The lid of a service opening in a turntable deck has to lie flush, and needs something to rest on along three sides. That support is your part; we need 80 a year.

All sizes are from the turning axis, with x through the middle of the opening. The deck and the lid are both 8 mm thick. The opening's sides are at y = ±313.5, and its outer edge is an arc of radius 1,038.5. The lid is 1.5 mm smaller all round. A beam already carries the lid's inner edge, and its back stands at x = 600. Two M10 screws hold the lid's outer corners, at x = 977, y = ±285. Outward there is free room to a wall at radius 1,119.

Keep at least 500 × 350 mm clear for arms and tools. A person with a burden may put 1.5 kN on the lid's edge. Expect damp and dirt.

Lid and deck are equally thick, so a flat plate welded under the deck brings the lid flush. It is a U of 10 mm S235, laser-cut in one piece, which starts at the beam's back and follows the opening's sides and arc.

It reaches 16.5 mm under the deck for the weld and 45 mm under the lid. The screws set the second figure: they stand 27 mm inside the lid's sides, so 18 mm is left from a thread's centre to the inner edge. Clear room is 534 mm across and, but for the rounded corners, at least 355 mm outward.

The weld runs along the plate's outer edge, as a bead in the opening would hold the lid up. With the load on the inner edge, 63 mm from that weld and spread over 150 mm, bending in the plate is 1,500 × 63 / 2,500 = 38 MPa. In a weld with a throat of 5 mm it is 1,500 × 63 / 625 = 151 MPa, against a yield point of 235 MPa. So the weld needs that throat, and runs without gaps.

The 10 mm also gives the M10 threads one diameter. They are tapped after welding.

The part in FreeCAD (millimetres):

```python
"""Hatch ledge."""

import math

import FreeCAD as App
import Part
from FreeCAD import Vector

DECK_R = 1150
HATCH_X, HATCH_Y, HATCH_R = 535, 312, 1037  # inner edge, half width, outer arc
HATCH_CORNER = 5
HATCH_SCREWS = [(x, side * 285) for x in (552, 977) for side in (-1, 1)]
LEDGE_T, LEDGE_UNDER_DECK, LEDGE_UNDER_HATCH = 10, 18, 45
HATCH_BEAM_X = 600


def hatch_outline(grown=0, corner=HATCH_CORNER):
    x, y, r = HATCH_X - grown, HATCH_Y + grown, HATCH_R + grown
    arc_x = math.sqrt(r**2 - y**2)
    sides = Part.makePolygon([Vector(arc_x, y), Vector(x, y), Vector(x, -y), Vector(arc_x, -y)])
    arc = Part.Arc(Vector(arc_x, -y), Vector(r, 0), Vector(arc_x, y)).toShape()
    plate = Part.Face(Part.Wire(sides.Edges + [arc])).extrude(Vector(0, 0, LEDGE_T))
    upright = [e for e in plate.Edges if e.BoundBox.ZLength > LEDGE_T / 2]
    return plate.makeFillet(corner, upright)


outer, inner = hatch_outline(LEDGE_UNDER_DECK), hatch_outline(-LEDGE_UNDER_HATCH, 2 * HATCH_CORNER)
ledge = outer.cut(inner)
ledge = ledge.cut(Part.makeBox(2 * HATCH_BEAM_X, DECK_R, LEDGE_T, Vector(-HATCH_BEAM_X, -DECK_R / 2, 0)))
for x, y in HATCH_SCREWS[2:]:
    ledge = ledge.cut(Part.makeCylinder(10 / 2, LEDGE_T, Vector(x, y, 0)))  # M10

result = ledge
Part.show(result)
```
